Turning the mode dial of a hammer drill through 120° must push a shifter along its shaft. Design the piece inside the wall that turns with the dial and carries the roller. Depths run inward from the end of the dial's neck.

- Dial: a neck of 12 mm with a square socket, 6.6 mm wide and 4.6 mm deep, and a 2.9 mm screw driven from inside, with a 5.5 mm head. Seen from outside, the dial turns anticlockwise, and its pointer ends along the shifter's shaft, toward the disc.
- The housing wall ends 0.15 mm outside the datum, on a raised boss of 18 mm, with a 12.2 mm hole for the neck. This piece must keep the dial from being pulled out.
- Roller: a ball bearing 3 x 7 x 3 mm.
- Shifter: its axis crosses the dial's at a depth of 22 mm. It has a disc of 25 mm on a body of 18.6 mm. The disc's face must go from 4.9 to 9.5 mm from the dial's axis.
- A spring pushes back with 10 to 19 N. The shifter must stay put under vibration.
- Greased; 30,000 a year.

The disc's face must end 9.5 mm from the dial's axis. The roller's radius gives 3.5 mm, so the throw is 6 mm. The post is set 5° round from the dial's pointer, so that the travel ends 5° past dead centre. There the spring holds the dial against its stop, and the push lost is only 0.02 mm.

A disc of 17 x 2.5 mm overlaps the wall round the neck and keeps the dial in. On one side a 6.4 mm square, slightly tapered, fits the dial's socket, with a 3.2 mm hole for the screw. On the other the post stands 6.8 mm high to its shoulder, then 3 mm of ground seat for the bearing. The roller so reaches 1.4 to 2.8 mm over the shifter's disc and clears its body by 0.4 mm.

The post is 4.4 mm at the root: 19 N on 8.3 mm makes about 19 MPa. The off-centre post and the square would need several machining set-ups, so the part is metal injection moulded in 16MnCr5 and case hardened.

The model, in CadQuery:

```python
"""Eccentric. z = 0 is the end of the dial's neck, and z points out of the housing, so depths are negative; x lies along the dial's pointer."""

import math

import cadquery as cq

SEAT = 0.01
ROLLER = (3, 7, 3)
WALL = 2.5
SQUARE = (6.4, 4.4)
THROW, THROW_LEAD, ECCENTRIC_D, ROLLER_POST = 6, 5, 17, (4.2, 6.8)  # the roller runs on the shifter's disc, and ends 5 degrees past dead centre
stock = 0

eccentric = (
    cq.Workplane("XY")
    .circle(ECCENTRIC_D / 2)
    .extrude(-WALL)
    .faces(">Z")
    .workplane(origin=(0, 0, 0))
    .rect(SQUARE[0], SQUARE[0])
    .extrude(SQUARE[1], taper=0.5)
    .faces(">Z")
    .workplane(origin=(0, 0, 0))
    .hole(2 * 1.6)
)

lead = math.radians(THROW_LEAD)
pin_r = (ROLLER[0] + SEAT / 2) / 2 + stock
post = (
    cq.Workplane("XZ", origin=(THROW * math.cos(lead), THROW * math.sin(lead), -WALL))
    .polyline([
        (0, 0),
        (ROLLER_POST[0] / 2 + 0.1, 0),
        (ROLLER_POST[0] / 2, -ROLLER_POST[1]),
        (pin_r, -ROLLER_POST[1]),
        (pin_r, -ROLLER_POST[1] - ROLLER[2]),
        (0, -ROLLER_POST[1] - ROLLER[2]),
    ])
    .close()
    .revolve(360, (0, 0, 0), (0, 1, 0))
)

result = eccentric.union(post)
```
